This is the rear half of the bell-shaped skin round a robot's tank storey. Heights are above the ground, radii from the tower's axis.

At the top there is a groove, open outward, between a plate (radius 163, upper face at 482) and a collar whose underside is at 485 and whose outside has radius 169.8. Inward of radius 159 the groove is partly blocked. At the foot a floor plate of radius 238.5 lies at 236 to 240. On each side it has an upright tab with an M4 thread for this half: radius 236.7, height 255, 10 mm behind the plane where front and rear skins meet, face leaning 10 degrees inward. Posts inside reach radius 163. Stay inside radius 250, and leave everything below 225 free for a scanner.

It carries only itself, and comes off backwards with the tower standing. The front half has camera windows; one tool must serve both. 1,500 a year.

The skin must slide off level, so nothing may hook vertically. A flange 2.5 mm thick at the top enters the 3 mm groove from behind and hangs on the plate's edge with a 3 mm overlap. One countersunk M4 screw at each side then holds the foot.

It is moulded in ABS, 3 mm thick, and painted; at that wall it weighs about 0.55 kg. The half is symmetrical, and a plain insert closes the mould where the front version has its windows. The bell runs from radius 244.5 at height 231 to 169.8 at the collar, flush with it, and stays clear of posts and floor plate.

At each side the inside is filled out to a flat that lies on the leaning tab, so the screw pulls on a solid seat and the countersink has enough depth. The edge stops 0.2 mm short of the middle plane, half of a 0.4 mm seam. The inside corner under the flange has a 1.5 mm radius.

The part in OpenSCAD (millimetres):

```openscad
// Rear cone. It is drawn on the front's side, -y: half a turn about z puts it in its place. z = 0 is the ground.

$fn = 96;
TURN_FN = 240; // the large turned faces
ARC_STEPS = 12;
eps = 1;

WALL = 3; // large mouldings
CORNER = WALL / 2;
PLATE = 4; // steel plates
SIDES = [1, -1];
WAIST_Z = 478;
WAIST_TOP = WAIST_Z + PLATE;
COLLAR_Z = WAIST_TOP + WALL;
SEAM = 0.4; // between the front and rear halves, at the sides
SINK_D = 9.4;
CONE_PLAY = 0.5; // the cone's flange lies in the groove between waist plate and collar
CONE_TOP = COLLAR_Z - CONE_PLAY;
CONE = [[244.5, 231], [237, 290, 380], [170.6, 446, 130], [169.8, CONE_TOP]];
CONE_SCREW_Z = 256;
CONE_SCREW_Y = 10;
CONE_FLAT = 1.3;
WAIST_FLANGE_R = 160;
CLEAR_4 = 4.5;

function flat(p) = [p[0], p[1]];
function way(from, to) = (flat(to) - flat(from)) / norm(flat(to) - flat(from));
function left(from, to) = let (w = way(from, to)) [-w[1], w[0]];

// The centre of the arc that rounds a corner.
function arc_center(before, here, after) =
    let (
        a = way(here, before),
        b = way(here, after),
        half = acos(a * b) / 2
    )
    flat(here) + (a + b) / norm(a + b) * here[2] / sin(half);

function arc_points(before, here, after) =
    let (
        a = way(here, before),
        b = way(here, after),
        r = here[2],
        half = acos(a * b) / 2,
        c = arc_center(before, here, after),
        start = flat(here) + a * r / tan(half) - c,
        first = atan2(start[1], start[0]),
        sweep = sign(cross(-a, b)) * (180 - 2 * half)
    )
    [for (i = [0 : ARC_STEPS]) let (t = first + sweep * i / ARC_STEPS) c + r * [cos(t), sin(t)]];

// The outline of a closed figure; a corner with a third number is rounded by it.
function rim(points) =
    let (n = len(points))
    [for (k = [0 : n - 1])
        each (len(points[k]) > 2
            ? arc_points(points[(k + n - 1) % n], points[k], points[(k + 1) % n])
            : [points[k]])];

// The line that lies a wall's thickness to the left; its open ends stay level.
function inward(points, wall) =
    let (last = len(points) - 1)
    [for (k = [0 : last])
        let (
            p = points[k],
            a = k > 0 ? left(points[k - 1], p) : left(p, points[k + 1]),
            b = k < last ? left(p, points[k + 1]) : a,
            shift = (a + b) * wall / (1 + a * b)
        )
        k == 0 || k == last
            ? [p[0] + wall / a[0], p[1]]
            : [p[0] + shift[0], p[1] + shift[1], p[2] - sign(cross(a, b)) * wall]];

// The cone's radius at the screws, and how far it leans outward there.
CONE_ARC = arc_center(CONE[0], CONE[1], CONE[2]);
CONE_LEAN = asin((CONE_ARC[1] - CONE_SCREW_Z) / CONE[1][2]);
CONE_SCREW_R = CONE_ARC[0] + CONE[1][2] * cos(CONE_LEAN);

module turned(points) {
    rotate_extrude($fn = TURN_FN) polygon(rim(points));
}

// A place on a round wall: z points out of it, tipped down by lean, and y up along it.
module facing(azimuth, r, z, lean = 0) {
    rotate([0, 0, azimuth]) translate([0, -r, z]) rotate([90 + lean, 0, 0]) children();
}

module countersink() {
    shoulder = (CLEAR_4 - SINK_D) / 2;
    rotate_extrude()
        polygon([[0, -8], [CLEAR_4 / 2, -8], [CLEAR_4 / 2, shoulder], [SINK_D / 2 + 1, 1], [0, 1]]);
}

module shell() {
    inner = inward(CONE, WALL);
    root_r = inner[3][0] + (inner[2][0] - inner[3][0]) * (CONE_TOP - WAIST_TOP) / (CONE_TOP - inner[2][1]);
    turned(concat(
        CONE,
        [ // hangs on the waist plate
            [WAIST_FLANGE_R + 1.5, CONE_TOP],
            [WAIST_FLANGE_R, CONE_TOP - 1],
            [WAIST_FLANGE_R, WAIST_TOP],
            [root_r, WAIST_TOP, CORNER]
        ],
        [inner[2], inner[1], inner[0]]
    ));
}

// flats for the tabs
module flats() {
    intersection() {
        turned(concat([[0, CONE[0][1]]], inward(CONE, 1), [[0, CONE_TOP]]));
        for (s = SIDES)
            facing(s * 90, CONE_SCREW_R, CONE_SCREW_Z, CONE_LEAN)
                translate([-35, -45, -WALL - CONE_FLAT])
                    cube([70, 90, 3]);
    }
}

// Slides off level once its screw at each side is out, and opens the wet storey.
module half_cone() {
    reach = CONE[0][0] + eps;
    intersection() {
        union() {
            shell();
            flats();
        }
        translate([-reach, -reach, CONE[0][1] - eps])
            cube([2 * reach, reach - SEAM / 2, CONE_TOP - CONE[0][1] + 2 * eps]);
    }
}

difference() {
    half_cone();
    for (s = SIDES)
        facing(s * 90, CONE_SCREW_R, CONE_SCREW_Z, CONE_LEAN)
            translate([-s * CONE_SCREW_Y, 0, -pow(CONE_SCREW_Y, 2) / (2 * CONE_SCREW_R)])
                countersink();
}
```
